The forearm of a mesh-handling arm telescopes. This is the moving section inside the fixed tube.

Datum: the fixed tube's mouth, x outward.
- The fixed tube is 124 wide and 154 mm high inside, and clear back to x = −1,997.
- A plate is welded to the moving section's outer end. Its near face stands at x = 170 when drawn in and at 1,870 when out; a cylinder below moves it.
- Four flat pads in the mouth, centred at x = −50, guide the section's outside. Allow about 7 mm on every side for them.
- At the inner end the section carries four round sliders, 85 mm across, on press-in stems 22 mm in diameter and 6 mm long, one on each side.
- When out, the load bends the section with up to 13 kNm at the pads.
- 40 a year, for dusty, wet work.

The job asks for a long, straight, hollow beam with flat sides. I make it 110 × 140 mm, which leaves 7 mm all round for pads and sliders. Box section isn't stocked in that size, so I fold two channels from S355MC plate and weld them together right through the wall. The seams run along the middle of the 140 mm sides, clear of the top and bottom walls that carry the load, and are ground flush outside for the pads and sliders.

Drawn in, 2,167 mm are free between the end plate and the back of the fixed tube. I use 2,150, to keep as much as possible inside when the arm is out. The sliders sit 45 mm from the inner end, about as close as their 85 mm allows. At full reach they are then 185 mm behind the pads.

That short distance sets the wall. The 13 kNm become 13 / 0.185 = 70 kN on one slider, in the middle of a flat side. I choose 8 mm, which I estimate stays elastic to 77 kN; this has to be tested. Bending of the whole section is mild, about 96 MPa.

One 22 mm hole is drilled through each pair of walls and reamed, so the stems press in.

The model, in CadQuery:

```python
"""Forearm inner tube. z runs outward along it from its inner end, x across it and y up."""

import cadquery as cq

PUCK_STEM = 22
FORE_INNER = (110, 140, 8)
FORE_INNER_X = (1850, 4000)

w, h, wall = FORE_INNER
length = FORE_INNER_X[1] - FORE_INNER_X[0]

bore = (
    cq.Workplane("XY")
    .rect(w - 2 * wall, h - 2 * wall)
    .extrude(length)
    .edges("|Z")
    .fillet(wall)
)

result = (
    cq.Workplane("XY")
    .rect(w, h)
    .extrude(length)
    .edges("|Z")
    .fillet(2 * wall)
    .cut(bore)
)

for plane in ("XZ", "YZ"):
    drill = cq.Workplane(plane).pushPoints([(0, 45)]).circle(PUCK_STEM / 2).extrude(h, both=True)
    result = result.cut(drill)
```
